- The fixed foot of a tripod's head, on which the head turns a full circle.
- Datum: the axis of turning, upright.
- Below: a flat disc 47 mm across, with a 3/8-16 UNC stud 9.5 mm proud. It bears on a rim from 36 to 47 mm and on a land inside 18 mm. Users screw the base on and off by hand.
- Above: an aluminium fork with a 20.0 mm bore, 12.7 mm long, and a sole 59 mm across, running on a 0.5 mm slip washer. The bore is slit, and grips what is inside it to lock the turning.
- The fork is kept down by a washer 1.5 mm thick and an M5 × 8 screw on the axis, and needs 0.3 mm of end play.
- 6.5 N m tips the fork; about 50 N presses down.
- Outdoors; 20,000 a year.

The fork sets the post: 19.95 mm for a running fit, and 12.7 + 0.5 + 0.3 = 13.5 mm high. The clamp rubs on it at every turn, and aluminium on aluminium tends to gall, so I cast the base in zinc. The post is turned after casting and the rest powder coated.

The flange is 59 mm across, as wide as the fork's sole. With the clamp slack, 6.5 N m then rocks about an edge 29 mm out and pulls the M5 screw with about 220 N. The flange is 7 mm thick.

The 3/8-16 thread is 12 mm deep from below, so the stud doesn't bottom before the faces meet. The M5 thread comes down from the top, and the two holes meet inside the post. A ring is cored 7 mm deep into the post and another 2.5 mm into the underside, inside the disc's rim, to keep the walls even.

CAD program (CadQuery, mm):

```python
"""Pan base."""

import cadquery as cq

UNC_3_8 = 9.525  # head stud, 3/8-16 UNC (ISO 1222)
PORT_D = 7.95
BASE_D = 59
BASE_T = 7
POST_D = 20
POST_L = 13.5


def revolved(points):
    """Revolves an outline of (radius, height) points about the Z axis."""
    return cq.Workplane("XZ").polyline(points).close().revolve(360, (0, 0, 0), (0, 1, 0))


def drill(d, depth, tap, tap_depth):
    """Drilled and tapped hole, up from the origin; the thread stands at its major diameter."""
    r = d / 2
    return revolved([(0, 0), (tap / 2, 0), (tap / 2, tap_depth), (r, tap_depth),
                     (r, depth), (0, depth + 0.6 * r)])


def base_casting():
    r, top = POST_D / 2 - 0.025, BASE_T + POST_L
    base = revolved([(0, 10), (3.2, 10), (3.7, 0), (12, 0), (12.2, 2.5), (17.3, 2.5), (17.5, 0),
                     (BASE_D / 2 - 0.8, 0), (BASE_D / 2 - 0.2, 0.6), (BASE_D / 2, BASE_T),
                     (r, BASE_T), (r, top - 0.5), (r - 0.5, top), (1.9, top), (1.6, top - 5), (0, top - 5)])
    coring = revolved([(5, top), (5.3, top - 7), (7.1, top - 7), (7.4, top)])
    return base.cut(coring)


port = drill(PORT_D, 14.5, tap=UNC_3_8, tap_depth=12)
post_hole = (
    drill(4.2, 12, tap=5, tap_depth=10)
    .rotate((0, 0, 0), (1, 0, 0), 180)
    .translate((0, 0, BASE_T + POST_L))
)

result = base_casting().cut(port).cut(post_hole)
```
